- Pushes and pulls a paper guide as a thumbwheel turns; it must not turn itself, and must hold its setting.
- Datum: the plunger's seat in the guide's lug, with the guide fully inward; distances run outward. The guide travels 16 mm outward from there.
- Lug: pocket 2 mm deep and about 6.2 mm wide between its flat sides; behind it a 1.4 mm web with a 3.3 mm hole for a 2.9 x 9.5 tapping screw.
- Wall of the paper recess: an 8.4 mm notch, which the plunger passes through.
- Thumbwheel: an ABS nut, M8 x 1.25, fixed from 20.9 to 36.9 mm.
- End wall of the housing: 56.7 mm.
- Load: about 6 N along the axis; dry, with paper dust.
- 8,000 a year.

The thread has to run dry in an ABS nut, so the plunger is moulded in acetal, which slides well on it.

Its length follows from the two ends of travel. Fully inward it must still fill the nut, which ends at 36.9 mm, so it is 37 mm long. Fully outward its tip stands at 53 mm, 3.7 mm short of the housing.

The M8 thread starts 3.5 mm from the seat. With the guide outward the nut begins 4.9 mm from the seat, so it never meets the plain part. The lead angle is about 3°, well below the friction angle, and the thread locks itself.

Two flats, 6 mm apart and 2.3 mm long, sit in the lug's pocket and stop the plunger from turning. A 2.3 mm pilot hole, 9 mm deep, takes the 8.1 mm of tapping screw that comes through the web.

The part in CadQuery (millimetres):

```python
"""Lower plunger."""

import cadquery as cq

PLUNGER_D = 8
PLUNGER_FLATS = 6
ST_PILOT = 2.3

POCKET = 2  # the depth that takes the plunger
PLUNGER_L = 37


def make_plunger(length, pocket):
    """M8 up to its flats; the thread locks itself."""
    body = cq.Workplane("XY").circle(PLUNGER_D / 2).extrude(length).faces(">Z").edges().chamfer(0.8)
    flats = (
        cq.Workplane("XY")
        .rarray(PLUNGER_FLATS + PLUNGER_D, 1, 2, 1)
        .rect(PLUNGER_D, PLUNGER_D)
        .extrude(pocket + 0.3)
    )
    pilot = (
        cq.Workplane("XZ")
        .polyline([(0, 0), (ST_PILOT / 2, 0), (ST_PILOT / 2, 9), (0, 9.7)])
        .close()
        .revolve(360, (0, 0, 0), (0, 1, 0))
    )
    return body.cut(flats).cut(pilot)


result = make_plunger(PLUNGER_L, POCKET)
```
